The flywheel of our cutting press idles at 224 rpm and gives 148 J to each cut. Friction aside, it may lose a tenth of its speed. We need 200 a year.

Distances run rearward from the hub's front face:
- Bore: two bronze bushes, 32 mm long, with a 38 mm clutch ring between them. All are 104 mm outside and pressed in, and together fill 0 to 102. The ring's key is 16 mm wide and stands 4 mm out.
- Flanges of 120 mm diameter run against both ends of the hub.
- Two A-section belts drive it on a 500 mm pitch diameter, at 43 and 58.
- The frame's back reaches 22 at the height of the wheel's top.

Each bush is greased at its middle once a shift, with the machine standing. The room is dry and dusty. The wheel is fitted from behind with a hoist.

Losing a tenth of its speed frees 19% of a wheel's energy, so it must hold 148 / 0.19 = 780 J. At 23.5 rad/s that takes 2.8 kg m2. A rim of 506 mm outside, 380 inside and 100 wide weighs 63 kg and has 63 x (0.253² + 0.19²) / 2 = 3.2 kg m2.

Grey iron is cheap mass and casts in this shape. The rim runs at only 5.9 m/s, which hardly stresses it. Grooves, bore and faces are turned, and the wheel is balanced.

The rim starts 32 mm behind the hub's face, 10 clear of the frame. A dished 12 mm web joins them. The belts pull almost at the hub's middle, so both bushes share their load. The wheel's own 79 kg acts at 72, between the bushes' middles at 16 and 86, so the rear bush bears four fifths of it. That is 620 N, which is little for a bronze bush of this size.

The web stands over the front bush, so its grease hole enters aslant through a 45 degree bevel on the hub's face. The rear one enters through the hub's outside. Two M12 threads in the rim's back take lifting eyes.

CAD program (OpenSCAD, mm):

```openscad
// Flywheel.

$fn = 96;
eps = 0.01;

LEAD = 2;  // chamfer leg
function pitch(d) = lookup(d, [[6, 1], [12, 1.75]]);
KEY_IN_HUB = 4.3;  // DIN 6885, depth in the hub
NIPPLE_M = 6;  // DIN 71412
NIPPLE_IN = 7.5;
GREASE_WAY = 4;
EDGE_R = 10;
BLEND_R = 8;
SMALL_BLEND_R = 6;
SHAFT_KEY_W = 16;
FLY_D = 506;
FLY_Y0 = 318;
FLY_RIM_Y = 350;
FLY_RIM_W = 100;
FLY_BOSS_Y = 322;
FLY_BOSS_D = 268;
FLY_BOSS_FLARE = 13;
FLY_BORE = 104;
FLY_HUB_D = 156;
FLY_Y1 = 420;
FLY_RIM_BORE = 380;
FLY_WEB = 12;
FLY_BUSH_L = 32;
FLY_EYE_R = 222;  // two threads for lifting eyes
FLY_EYE_M = 12;
FLY_EYE_IN = 22;
FLY_FACE_D = 132;
// a way to each bush: its place, lean and length
FLY_GREASE = [
    [FLY_BUSH_L / 2, -45, 21.25],
    [FLY_Y1 - FLY_Y0 - FLY_BUSH_L / 2, 10, 27.5]
];
BELT_YS = [361, 376];
BELT_W = 13;
BELT_PITCH_H = 3.3;
GROOVE_ANGLE = 38;
GROOVE_UNDER = 9;
FLY_PITCH_D = 500;

ARC_STEPS = 24;

function unit(v) = v / norm(v);
function turn(v, a) = [v.x * cos(a) - v.y * sin(a), v.x * sin(a) + v.y * cos(a)];

// The arc of radius r that blends the corner p between directions u and v.
function arc(p, u, v, r) =
    let (
        half = acos(u * v) / 2,
        centre = p + unit(u + v) * r / sin(half),
        start = p + u * r / tan(half) - centre,
        sweep = -sign(cross(u, v)) * (180 - 2 * half)
    )
    [for (i = [0 : ARC_STEPS]) centre + turn(start, sweep * i / ARC_STEPS)];

// Corners are [u, v], [u, v, fillet radius] or [u, v, 0, chamfer leg].
function rounded(corners) =
    let (n = len(corners), at = [for (c = corners) [c[0], c[1]]])
    [for (i = [0 : n - 1])
        let (
            c = corners[i],
            p = at[i],
            u = unit(at[(i + n - 1) % n] - p),
            v = unit(at[(i + 1) % n] - p)
        )
        each len(c) == 2 ? [p]
           : len(c) == 3 ? arc(p, u, v, c[2])
           : [p + u * c[3], p + v * c[3]]];

// A revolved outline of (radius, place along Y).
module turned(corners) {
    rotate([-90, 0, 0])
        rotate_extrude($fn = 360)
            polygon(rounded(corners));
}

module rod(d, length) {
    translate([0, 0, -eps])
        cylinder(d = d, h = length + eps);
}

// A blind thread, drilled three pitches deeper.
module tapped(d, depth) {
    rod(d, depth);
    rod(floor(10 * (d - pitch(d))) / 10, depth + 3 * pitch(d));
}

module grease_way(depth) {
    tapped(NIPPLE_M, NIPPLE_IN);
    rod(GREASE_WAY, depth);
}

// A broached keyway in a hub, DIN 6885, toward +Z.
module keyway(bore, width, length) {
    translate([-width / 2, -eps, 0])
        cube([width, length + 2 * eps, bore / 2 + KEY_IN_HUB]);
}

// Half the width of the V at a height over the pitch line.
function belt_half(above) = BELT_W / 2 + (above - BELT_PITCH_H) * tan(GROOVE_ANGLE / 2);

function belt_groove(pitch_d, y) =
    let (low = -GROOVE_UNDER, high = BELT_PITCH_H + 1)
    [for (c = [[low, -1], [high, -1], [high, 1], [low, 1]])
        [pitch_d / 2 + c[0], y + c[1] * belt_half(c[0])]];

function flywheel_section() =
    let (
        rim = FLY_D / 2,
        hub = FLY_HUB_D / 2,
        raised = FLY_BOSS_D / 2,
        boss_y = FLY_BOSS_Y - FLY_Y0,
        rim_y = FLY_RIM_Y - FLY_Y0,
        web = rim_y + FLY_WEB,
        rim_end = rim_y + FLY_RIM_W,
        hub_end = FLY_Y1 - FLY_Y0,
        face = [
            [FLY_BORE / 2, 0],
            [FLY_FACE_D / 2, 0],
            [FLY_FACE_D / 2 + boss_y, boss_y],
            [raised, boss_y, SMALL_BLEND_R],
            [raised + FLY_BOSS_FLARE, rim_y, SMALL_BLEND_R],
            [rim, rim_y, 0, LEAD]
        ],
        back = [
            [rim, rim_end, 0, LEAD],
            [FLY_RIM_BORE / 2 + 3, rim_end, 0, LEAD],
            [FLY_RIM_BORE / 2, web, EDGE_R],
            [raised - 6, web, EDGE_R],
            [raised - 16, boss_y + FLY_WEB, BLEND_R],
            [hub + 3, boss_y + FLY_WEB, BLEND_R],
            [hub, hub_end, 0, LEAD],
            [FLY_BORE / 2, hub_end]
        ]
    )
    concat(face, back);

difference() {
    turned(flywheel_section());

    for (y = BELT_YS)
        turned(belt_groove(FLY_PITCH_D, y - FLY_Y0));

    keyway(FLY_BORE, SHAFT_KEY_W, FLY_Y1 - FLY_Y0);

    for (g = FLY_GREASE)
        translate([-FLY_BORE / 2, g[0], 0])
            rotate([0, 0, -g[1]])
                translate([-g[2], 0, 0])
                    rotate([0, 90, 0])
                        grease_way(g[2] + GREASE_WAY);

    for (z = [-FLY_EYE_R, FLY_EYE_R])
        translate([0, FLY_RIM_Y + FLY_RIM_W - FLY_Y0, z])
            rotate([90, 0, 0])
                tapped(FLY_EYE_M, FLY_EYE_IN);
}
```
